The top shell of a valve actuator covers its circuit board. Origin: output axis at the valve neck's foot; x across, y rearward, z up, in mm.
- Frame below: seam z 128.5, outline x ±33, y 39.5–113.5, gasket, inner lip 1.3 high.
- Roof: z 150.
- 2.9 screws from below, to z 138.5: (−25, 64), (25, 48.5), (±26, 105.5).
- Dial, 10 across, at (−18, 53), turning 90°; O-ring 10 x 1.5.
- Key, 4.75 across, flange 7, at (−21, 75); 15 mm diaphragm beneath.
- Release button, x 9–35.7, y 77–94, sinking 4 to z 144.5; its latch, 6 wide at y 86, hooks at z 141.
- Button's rod, 2.85, at (16, 87.6); O-ring 2.8 x 1.5 above z 136.
- Terminal box, bonded on at z 148.8, with 2.2 screws at (8, 100.5), (19, 100.5): x −0.5–30, y 97–124; terminals 20 wide.
- IP54, 0–50 °C; 50,000 a year.

Each control breaks through the roof, so each gets its own seal. I mould the lid in PC-ABS V0 with 2.7 mm side walls and a 2 mm roof that falls away at 12° toward the sides.

The button sits in a well whose floor, at z 144.2, stays closed except for the rod. There a 5.3 mm bore squeezes the O-ring's 1.5 mm cord to 1.2 mm. The dial's seal runs in a 12.5 mm bore, and a gap below it stops the dial's lug after 90°. The key sits in an 11.8 mm bore that ends in a flat ring for the diaphragm.

In the side wall a pocket with a ledge at z 141.1 catches the latch. The ledge is bevelled, so that a latch left half in is thrown out again. Slides form this pocket and the side grooves.

The terminal box gets a level seat with a groove for adhesive, 1 mm wide and 0.5 mm deep. The holes for the four 2.9 mm screws are blind, so they let in no water.

The model, in CadQuery:

```python
"""Lid."""

from math import cos, radians, sin, tan
import cadquery as cq

MODULE_FRONT = 39.5
TAIL = 113.5
MODULE_X = 33
FACET_X = 26.5
CREASE_X = 25.5
SEAM = 128.5
TOP = 150
WALL = 2
MODULE_WALL = 2.7
GROOVES_Y = (45.5, 57, 67, 72)
DIAL = (-18, 53)
DIAL_LUG = 1.5
KEY = (-21, 75)
KEY_FLANGE = 3.2
DIAPHRAGM_D = 15
BUTTON_END = 94
BUTTON_UNDER = 148.5
BUTTON_TRAVEL = 4
LATCH_Y = 86
LATCH_TOP = 144
LATCH_HALF = 3
LATCH_NOSE = 0.8
LEDGE = LATCH_TOP + LATCH_NOSE - BUTTON_TRAVEL + 0.3
BOX_X0 = -0.5
BOX_X1 = 30
BOX_FRONT = 97
BOX_END = 124
BOX_FLOOR = 132
BOX_SEAT = TOP - 1.2
ROD_SEAL_Z = 136
MESHES = [(0.8, 14, 54, 127), (0.6, 15, 40, 55), (0.6, 18, 45, 57), (0.6, 18, 48, 58), (0.6, 18, 48, 84)]


def next_axis(at, mesh):
    module, pinion, wheel, bearing = mesh
    distance = module * (pinion + wheel) / 2
    return at[0] + distance * cos(radians(bearing)), at[1] + distance * sin(radians(bearing))


RELEASE = (0, 0)
for mesh in MESHES:
    RELEASE = next_axis(RELEASE, mesh)
MODULE_SCREWS = [(-25, 64), (25, 48.5), (-26, 105.5), (26, 105.5)]
BOX_SCREWS = [(8, 100.5), (19, 100.5)]
BOARD_Z = 135
BOARD_T = 1.6
TERMINALS = (12.4, 107.2)
BOARD_TOP = BOARD_Z + BOARD_T


def rect(x0, x1, y0, y1, r=0):
    return [(x0, y0, r), (x1, y0, r), (x1, y1, r), (x0, y1, r)]


def both_sides(half):
    return half + [(-x, *rest) for x, *rest in reversed(half)]


def inset(corners, by):
    points, moved = [cq.Vector(*c[:2]) for c in corners], []
    for k, (x, y, *r) in enumerate(corners):
        a, b = (points[k] - points[k - 1]).normalized(), (points[(k + 1) % len(points)] - points[k]).normalized()
        step = (a + b) * (by / (1 + a.dot(b)))
        radius = max(r[0] - (by if a.cross(b).z > 0 else -by), 1.2) if any(r) else 0
        moved.append((x - step.y, y + step.x, radius))
    return moved


MODULE_PLAN = both_sides([(FACET_X, MODULE_FRONT), (MODULE_X, MODULE_FRONT + 1.5, 2), (MODULE_X, TAIL, 3)])
BUTTON_PLAN = [(9, 83, 1.5), (35.7, 77, 1.5), (35.7, BUTTON_END, 1.5), (9, BUTTON_END, 1.5)]


def outline(corners):
    wire = cq.Wire.makePolygon([cq.Vector(*c[:2]) for c in corners], close=True)
    for x, y, *r in corners:
        if any(r):
            corner = min(wire.Vertices(), key=lambda v: (v.Center() - cq.Vector(x, y)).Length)
            wire = wire.fillet2D(r[0], [corner])
    return cq.Sketch().face(wire)


def pad(corners, start, end, draft=0, plane="XY"):
    """An outline extruded from start to end along the plane's normal; it narrows by the draft on its way."""
    if draft < 0:  # drawn from its wide end, which keeps sharp corners sharp
        corners = inset(corners, abs(end - start) * tan(radians(draft)))
        start, end, draft = end, start, -draft
    return cq.Workplane(plane).workplane(offset=start).placeSketch(outline(corners)).extrude(end - start, taper=draft)


def turned(profile, places=((0, 0),)):
    """A profile of (diameter, z), revolved about an upright axis at each place."""
    corners = [(0, profile[0][1]), *[(d / 2, z) for d, z in profile], (0, profile[-1][1])]
    solid = cq.Workplane("XZ").polyline(corners).close().revolve(360, (0, 0, 0), (0, 1, 0)).val()
    return cq.Workplane("XY").pushPoints(places).eachpoint(lambda place: solid.moved(place))


def boss(d, start, end, places=((0, 0),), draft=0):
    return turned([(d, start), (d - 2 * abs(end - start) * tan(radians(draft)), end)], places)


def crowned(plan, z0, z1, draft, fall, crease=CREASE_X):
    """A drafted block whose roof falls away outside the creases."""
    eaves = z1 - (40 - crease) * tan(radians(fall))
    roof = [(-40, z0 - 1), (40, z0 - 1), (40, eaves), (crease, z1), (-crease, z1), (-40, eaves)]
    return pad(plan, z0, z1, draft).intersect(cq.Workplane("XZ").polyline(roof).close().extrude(-150))


BOX_PLAN = rect(BOX_X0, BOX_X1, BOX_FRONT, BOX_END, 1.5)

floor = BUTTON_UNDER - BUTTON_TRAVEL - 0.3

# the roof's outer edges are rounded, its creases are not
part = (
    crowned(MODULE_PLAN, SEAM, TOP, 1, 12)
    .faces()
    .filter(lambda f: f.normalAt().z > 0.5)
    .edges()
    .filter(lambda e: abs(abs(e.Center().x) - CREASE_X) > 0.01)
    .fillet(1)
)

# the room, less what stands in it
room = (
    crowned(inset(MODULE_PLAN, MODULE_WALL), SEAM, TOP - WALL, 1, 40, CREASE_X + 1.5)
    .cut(pad(inset(BUTTON_PLAN, -2.2), TOP, floor - WALL, 1))
    .cut(pad(rect(BOX_X0 - WALL, MODULE_X, BUTTON_END, TAIL), TOP, BOX_SEAT - WALL, 1))
    .cut(boss(6.2, SEAM, TOP, MODULE_SCREWS, -0.5))
    .cut(boss(10, ROD_SEAL_Z, TOP, [RELEASE], -1))
    .cut(boss(15.5, TOP - 6, TOP, [DIAL], -1))
    .cut(boss(DIAPHRAGM_D, TOP - KEY_FLANGE, TOP, [KEY], -1))
    .cut(pad(rect(29, MODULE_X, LATCH_Y - LATCH_HALF - 2.2, LATCH_Y + LATCH_HALF + 2.2, 1), floor, LEDGE - 7.5, 1))
)
part = part.cut(room)

part = part.cut(pad(inset(BUTTON_PLAN, -0.3), floor, TOP, -1))
rod_seal = [(d, ROD_SEAL_Z + z) for d, z in ((6, 0), (5.3, 0.5), (5.3, 1.9), (3.3, 1.9), (3.3, 3), (6.8, 3))]
part = part.cut(turned(rod_seal + [(7, floor)], [RELEASE]))
part = part.cut(boss(2.45, SEAM, TOP - 3, MODULE_SCREWS, 0.5))
part = part.cut(
    turned([(12.9, TOP - 6), (12.5, TOP - 4.5), (12.5, TOP - WALL), (10.3, TOP - WALL), (10.3, TOP)], [DIAL])
)
# the dial's lug swings in this gap
part = part.cut(pad(rect(-DIAL_LUG, 8.5, -DIAL_LUG, 8.5), TOP - 6, TOP - 4.3).translate((*DIAL, 0)))
part = part.cut(turned([(11.8, TOP - KEY_FLANGE), (11.8, TOP - WALL), (5, TOP - WALL), (5, TOP)], [KEY]))

# A level seat for the terminal box; a groove in it and a rebate in the rear wall take a bead of adhesive all round the opening
part = part.cut(pad(rect(BOX_X0 - 0.1, MODULE_X, BOX_FRONT - 0.1, BOX_END, 1.5), BOX_SEAT, TOP, -1))
bead = inset(BOX_PLAN, 0.6)
part = part.cut(pad(bead, BOX_SEAT - 0.5, BOX_SEAT).cut(pad(inset(bead, 1), BOX_SEAT - 0.5, BOX_SEAT)))
part = part.cut(pad(rect(BOX_X0 + 1.3, BOX_X1 - 1.3, TAIL - 0.5, BOX_END), BOX_FLOOR - 1.3, TOP, -1))
part = part.cut(boss(2.5, BOX_SEAT - WALL, BOX_SEAT, BOX_SCREWS))
part = part.cut(
    pad(
        rect(TERMINALS[0] - 10.25, TERMINALS[0] + 10.25, TERMINALS[1] - 4.3, TAIL + 1),
        BOARD_TOP + 1,
        TOP,
        -0.5,
    )
)

# side grooves
for y in GROOVES_Y:
    groove = pad(
        [(31.6, 133.5), (34, 133.5), (34, TOP), (32.2, TOP), (32.4, 138.5), (31.6, 138.5)],
        -y - 1.3,
        1.3 - y,
        plane="XZ",
    ).union(pad([(31.4, 145), (34, 145), (34, TOP), (30, TOP)], -y - 1.7, 1.7 - y, plane="XZ"))
    part = part.cut(groove).cut(groove.mirror("YZ"))

pocket = [
    (30.8, LEDGE - 6),
    (MODULE_X, LEDGE - 6),
    (MODULE_X, LEDGE + 1.2),
    (32.15, LEDGE),
    (32, LEDGE),
    (32.05, floor),
    (30.75, floor),
    (30.8, LEDGE),
]
# The latch's nose rises behind the ledge; unless it is pushed right in, the ledge's bevel throws it out again
part = part.cut(pad(pocket, -LATCH_Y - LATCH_HALF - 0.6, LATCH_HALF + 0.6 - LATCH_Y, plane="XZ"))

# shallow dimple in the roof, beside the button's well
d = 5
dimple = cq.Workplane("XY").sphere(2 * d).rotate((0, 0, 0), (1, 0, 0), 90)
part = part.cut(dimple.translate((3.5, 84.5, TOP + 2 * d - d / 16)))

result = part
```
